Design the rigid core of a drive wheel for a floor robot; 200,000 are needed a year. Take the middle of the tyre as z = 0, with +z outboard. A soft tyre, 66 mm across and 18 wide, is moulded directly onto the core and must not creep round or off it. The core is pushed onto a steel axle whose knurled end is 4.2 mm across and runs from a shoulder, 4.94 across, at z −9.35 to z −0.5. A fixed bearing boss 11.5 across ends 0.15 mm inboard of that shoulder, and behind the wheel the rest of the gearbox, with its screw heads, stays inboard of z −9.8. Outboard, the edge of the floor opening that the wheel reaches through stands at z 10.5, and the wall above it at z 11.4. The wheel carries 8 N and passes up to 0.4 N m at stall, on dusty and damp floors.

Since the tyre is a second shot, the core is moulded too, in ABS. Its rim is 56 across and about 2.5 thick, which leaves 5 mm of tyre. A ridge 0.8 high runs round the middle and keeps the tyre from sliding off sideways. It can't stop the tyre from creeping round; the bond does that, at a shear of only 400 / (28 × π × 56 × 18) = 0.0045 MPa at stall, so the tyre must be a TPE grade made to bond to ABS.

The web lies near the outboard face, and the boss reaches back from it to the axle's shoulder. Six ribs, 1.2 thick, tie boss, web and rim together.

The bore is 4.0, so the knurl bites into it over about 6 mm, 0.1 deep. At a pitch of 0.5 it has 26 teeth, and at stall their flanks press on the ABS with 400 / (2.1 × 26 × 0.1 × 6) = 12 MPa, against its yield of about 40. A bore of 4.16 would leave a bite of only 0.02 and a pressure of 61 MPa, and its moulding tolerance could take up the whole bite; the wheel could then slip on its axle. A 4.0 bore that is moulded 0.05 too wide still bites 0.075 deep, at 16 MPa.

A tapered lead-in, 2.4 deep, centres the axle before the knurl cuts. Its mouth is 4.4 across, which leaves the axle's shoulder a ring 0.27 wide to stop against. A mouth of 4.77 would leave only 0.08. If the ring crushes as the wheel is pushed on, the boss rubs on the bearing boss 0.15 behind it. The bore is blind, so water and hair can't reach the axle's end. A second pocket from outboard cores the rest of the boss, which would otherwise sink.

CAD program (build123d, mm):

```python
"""Wheel hub. z = 0 is the middle of the tyre, +z outboard. A ridge round the rim keys the tyre."""

import math
from build123d import *

WALL, THIN = 2.5, 1.6
DRAFT, RIB_DRAFT = 1.0, 0.6
BITE = 0.1  # how deep the axle's knurl cuts into the bore


def lean(height, angle=RIB_DRAFT):
    return height * math.tan(math.radians(angle))


TRACK = 230
TYRE_W = 18
HUB_R = 28
CASE_X = 86.5
HUB_Z = 19.15
AXLE_END = 28
HUB_SEAT_D = 4.2
BASE = (Align.CENTER, Align.CENTER, Align.MIN)
CUT = Mode.SUBTRACT


def outline(*points):
    with BuildSketch() as s:
        Polygon(*points, align=None)
    face = s.sketch.face()
    return Sketch([face if face.normal_at().Z > 0 else -face])


def slab(sketch, z0, z1, mode=Mode.ADD):
    """A straight extrusion from z0 to z1."""
    return extrude(Pos(0, 0, min(z0, z1)) * sketch, amount=abs(z1 - z0), dir=(0, 0, 1), mode=mode)


def block(sketch, z0, z1, angle=RIB_DRAFT, mode=Mode.ADD):
    """A drafted extrusion: the sketch holds at z0, and grows toward z1 (or shrinks, at a negative angle)."""
    neutral = Plane((0, 0, z0), z_dir=(0, 0, z0 - z1))
    solids = [s.draft([f for f in s.faces() if abs(f.normal_at().Z) < 1e-6], neutral, angle) for s in slab(sketch, z0, z1, Mode.PRIVATE).solids()]
    return add(solids, mode=mode)


def posts(points, d, z0, z1, angle=RIB_DRAFT, mode=Mode.ADD):
    """Drafted round posts, d across at z0."""
    radii = (d / 2, d / 2 + lean(abs(z1 - z0), angle))[:: 1 if z1 > z0 else -1]
    with Locations(*[(x, y, min(z0, z1)) for x, y in points]):
        Cone(*radii, abs(z1 - z0), align=BASE, mode=mode)


def rods(points, d, z0, z1, mode=Mode.ADD):
    with Locations(*[(x, y, min(z0, z1)) for x, y in points]):
        Cylinder(d / 2, abs(z1 - z0), align=BASE, mode=mode)


def holes(points, d, z0, z1, lead=0):
    """Plain holes from z0, where they may have a lead-in, to z1."""
    rods(points, d, z0, z1, CUT)
    if lead:
        posts(points, d, z0 + math.copysign(lead, z1 - z0), z0, 45, CUT)


def turned(*points, mode=Mode.ADD):
    """A profile of (radius, z), revolved about z."""
    return revolve(Plane.XZ * outline(*points), Axis.Z, mode=mode)


RIM_PROFILE = [(HUB_R - lean(TYRE_W / 2), -TYRE_W / 2), (HUB_R, -1), (HUB_R + 0.8, -1), (HUB_R + 0.6, 1), (HUB_R, 1), (HUB_R - lean(TYRE_W / 2), TYRE_W / 2)]

half, inner = TYRE_W / 2, CASE_X + HUB_Z - TRACK / 2
web = half - WALL - 0.6
with BuildPart() as p:
    turned((0, web), (HUB_R - WALL - lean(TYRE_W), web), (HUB_R - WALL, -half), *RIM_PROFILE, (HUB_R - 3, half), (HUB_R - 4, web + WALL), (0, web + WALL))
    posts([(0, 0)], 9, inner, web, DRAFT)
    with BuildSketch(mode=Mode.PRIVATE) as spokes:
        with PolarLocations((HUB_R + 2) / 2, 6):
            Rectangle(HUB_R - 4, 1.2)
    block(spokes.sketch, -half + 4, web + 0.5)
    floor = inner + AXLE_END - HUB_Z + 0.3
    holes([(0, 0)], HUB_SEAT_D - 2 * BITE, inner, floor)
    posts([(0, 0)], HUB_SEAT_D - 0.3, inner + 3, inner, 4.76, CUT)  # lead-in, 4.4 at its mouth: the axle's shoulder stops on the ring round it
    posts([(0, 0)], 5.4, floor + THIN, half, DRAFT, CUT)

result = p.part
```
